A brick-built fighting rover wears a wing on each side of its nose. The wing also helps to hold the nose together.

Datum: the rover's centre plane and the underside of the wing's inner end.
- A 4.8 mm stud, 1.7 high, meets that underside 12 mm out.
- A brick sits on the inner end, 9.6 mm up, and needs studs 4 and 12 mm out. This brick, and the motor cube that bears the stud below, both end 15.9 mm out.
- Fore-and-aft holes of the standard 4.9 mm size are needed 8, 16 and 24 mm out, all 5.6 mm up. The middle one carries a turning axle, the others friction pins from a beam behind. Each pin has a 5.9 mm collar that must sink 0.6 mm into the hole's rear end, and barbs that catch in a recess at its front end.
- A belt runs in front and the beam stands behind, so it may be 8 mm thick. It may reach 50 mm out.
- A child may snatch the rover up by the tip: 10 N, fore or aft.
- 40,000 a year.

The inner end has to work as a brick, so it is one: two studs long, 9.6 mm high, with gripping walls below and two hollow studs on top. From 16 mm out it becomes the wing. That starts 16 mm high, from 3.2 below the datum to 12.8 above, and slopes down to a 3.2 mm tip at 47.9 mm.

It is moulded in ABS and open below, with 1.5 mm walls, since a solid wing would sink and cool slowly. It stays thicker at the middle hole: the wall between brick and wing is 3.1 mm, and the solid above the hole about 3.5 mm. That spot sets the cooling time, and its faces may sink a little, so the first mouldings have to be looked at there. A sleeve round each hole ties the two side walls and gives the pins and axle their full bearing length.

The snatch load bends it most at the outermost hole: 10 × 24 = 240 N mm. There the counterbore leaves 6.6 mm of each wall's height, and the stress is about 5 MPa, far below what ABS takes. The pins' hold against a forward pull is the weaker link, and has to be tested.

The model, in build123d:

```python
"""Blade. A wing along +x: a 1 x 2 brick as its root, three pin holes, and a slope from a plate above the root to the level of its underside."""

import math
from build123d import *

PITCH = 8
PLATE = 3.2
BRICK = 3 * PLATE
GAP = 0.1  # each side face stands back from the grid
STUD_D, STUD_H, STUD_BORE, STUD_EDGE = 4.8, 1.7, 3, 0.2
STUD_GRIP = 0.01  # interference a side: a stud holds with a few newtons; these faces are tooled to 0.005, as on all such bricks
ROOF, INSIDE_R, ROOT_R = 1.1, 0.3, 0.4
SEAT = PLATE - ROOF  # straight height of the faces that grip a stud
DRAFT = 0.5
SLOPE = math.tan(math.radians(DRAFT))
UNIT = PITCH - 2 * GAP
TUBE_D = PITCH * math.sqrt(2) - STUD_D + 2 * STUD_GRIP
TUBE_BORE = 4.6
UNDER_PIN_D = PITCH - STUD_D + 2 * STUD_GRIP
HOLE_D, HOLE_Z, SINK_D, SINK_H = 4.9, 5.6, 6.2, 0.8
SLEEVE_D = 6.8  # wall round a side hole
BLADE_ROOT, BLADE_L, BLADE_HOLES = 2 * PITCH, 6 * PITCH, (1, 2, 3)
BLADE_WALL = 1.5
BASE_RIB_W = 0.7


def spun(*points):
    """A solid of revolution about z from (radius, z) points."""
    with BuildPart() as solid:
        with BuildSketch(Plane.XZ):
            Polygon(*points, align=None)
        revolve(axis=Axis.Z)
    return solid.part


def drafted(length, width, z0, z1, radius=0):
    """A block that narrows upward by the draft."""
    with BuildPart() as solid:
        with BuildSketch(Plane.XY.offset(z0)):
            RectangleRounded(length, width, radius) if radius else Rectangle(length, width)
        extrude(amount=z1 - z0, taper=DRAFT)
    return solid.part


def stud(hollow=False):
    r, bore = STUD_D / 2, STUD_BORE / 2 if hollow else 0
    return spun((bore, 0), (r, 0), (r, STUD_H - STUD_EDGE), (r - STUD_EDGE, STUD_H), (bore, STUD_H))


def grid(nx, ny, z=0):
    return [((i - (nx - 1) / 2) * PITCH, (j - (ny - 1) / 2) * PITCH, z) for i in range(nx) for j in range(ny)]


def clutch(height, tube):
    """The tube or pin between studs under a brick: straight where it grips, drafted above."""
    r, bore = (TUBE_D if tube else UNDER_PIN_D) / 2, TUBE_BORE / 2 * tube
    upper = [(r + 2 * SLOPE * (height - SEAT), height)] if height > SEAT else []
    return spun((bore, 0), (r - STUD_EDGE, 0), (r, STUD_EDGE), (r, SEAT), *upper, (bore - 2 * SLOPE * height * tube, height))


def underside(nx, ny, height, radius=2 * INSIDE_R, rib=0):
    """The room under a brick, whose walls, tubes and pins grip the studs below. With rib, the walls stand back so far and grip by ribs."""
    length, width = ((n - 1) * PITCH + STUD_D - 2 * STUD_GRIP + 2 * rib for n in (nx, ny))
    depth = max(round(height - ROOF, 3), SEAT)
    upper = drafted(length, width, SEAT, depth, radius) if depth > SEAT else None
    grip = clutch(depth, ny > 1)
    with BuildPart() as room:
        with BuildSketch():
            RectangleRounded(length, width, radius)
        extrude(amount=SEAT)
        if upper:
            add(upper)
        fillet(room.edges().group_by(Axis.Z)[-1], INSIDE_R)
        with Locations(*grid(nx - 1, max(ny - 1, 1))):
            add(grip, mode=Mode.SUBTRACT)
        if upper and ny > 1:
            fillet([edge for face in room.faces().group_by(Axis.Z)[-1] for edge in face.edges() if edge.is_closed], ROOT_R)
        if rib:
            with BuildSketch():
                with GridLocations(PITCH, width, nx, 2):
                    Rectangle(BASE_RIB_W, 2 * rib)
                with GridLocations(length, PITCH, 2, ny):
                    Rectangle(2 * rib, BASE_RIB_W)
            extrude(amount=depth, mode=Mode.SUBTRACT)
    return room.part


def pin_hole():
    """The standard pin hole along z, counterbored at both ends and drafted from its middle."""
    step, end = UNIT / 2 - SINK_H, UNIT / 2 + GAP
    half = [(HOLE_D / 2 + 1.5 * SLOPE * step, step), (SINK_D / 2, step), (SINK_D / 2 + 1.5 * SLOPE * SINK_H, end), (0, end)]
    return spun(*[(r, -z) for r, z in reversed(half)], (HOLE_D / 2, 0), *half)


def sleeve(top):
    """The wall round a side hole, carried up to the roof so that the core draws."""
    lean = 2 * SLOPE * (top - HOLE_Z)
    with BuildPart() as solid:
        with BuildSketch(Plane.XZ):
            with BuildLine():
                ThreePointArc((-SLEEVE_D / 2, HOLE_Z), (0, HOLE_Z - SLEEVE_D / 2), (SLEEVE_D / 2, HOLE_Z))
                Polyline((SLEEVE_D / 2, HOLE_Z), (SLEEVE_D / 2 + lean, top), (-SLEEVE_D / 2 - lean, top), (-SLEEVE_D / 2, HOLE_Z))
            make_face()
        extrude(amount=UNIT / 2 - SINK_H - GAP, both=True)
    return solid.part


tip, peak = BLADE_L - GAP, BRICK + PLATE
top = lambda x: peak * (tip - x) / (tip - BLADE_ROOT)
lean = lambda h: SLOPE * h
envelope = drafted(2 * BLADE_L + PITCH, UNIT, -PLATE, peak + PLATE)
inner = drafted(2 * BLADE_L + PITCH, UNIT - 2 * BLADE_WALL, -PLATE, peak)
root_room, knob, hole = underside(2, 1, BRICK), stud(hollow=True), pin_hole()
wall, holes = sleeve(peak), [(k * PITCH, 0) for k in BLADE_HOLES]
near, far = BLADE_ROOT + BLADE_WALL, tip - BLADE_WALL
with BuildPart() as rooms:
    with BuildSketch(Plane.XZ):
        Polygon((near, -PLATE), (far, -PLATE), (far, top(far) - BLADE_WALL), (near + lean(peak), top(near) - BLADE_WALL), align=None)
    extrude(amount=UNIT, both=True)
    add(inner, mode=Mode.INTERSECT)
    with Locations((PITCH, 0)):
        add(root_room)
    with Locations(*holes):
        add(wall, mode=Mode.SUBTRACT)
with BuildPart() as piece:
    with BuildSketch(Plane.XZ):
        Polygon((GAP, 0), (BLADE_ROOT, 0), (BLADE_ROOT + lean(PLATE), -PLATE), (tip, -PLATE), (tip - lean(PLATE), 0),
                (BLADE_ROOT + lean(PLATE), peak), (BLADE_ROOT, BRICK), (GAP + lean(BRICK), BRICK), align=None)
    extrude(amount=UNIT, both=True)
    add(envelope, mode=Mode.INTERSECT)
    add(rooms.part, mode=Mode.SUBTRACT)
    with Locations(*[(x, y, HOLE_Z) for x, y in holes]):
        add(hole, rotation=(90, 0, 0), mode=Mode.SUBTRACT)
    with Locations((PITCH / 2, 0, BRICK), (1.5 * PITCH, 0, BRICK)):
        add(knob)

result = piece.part
```
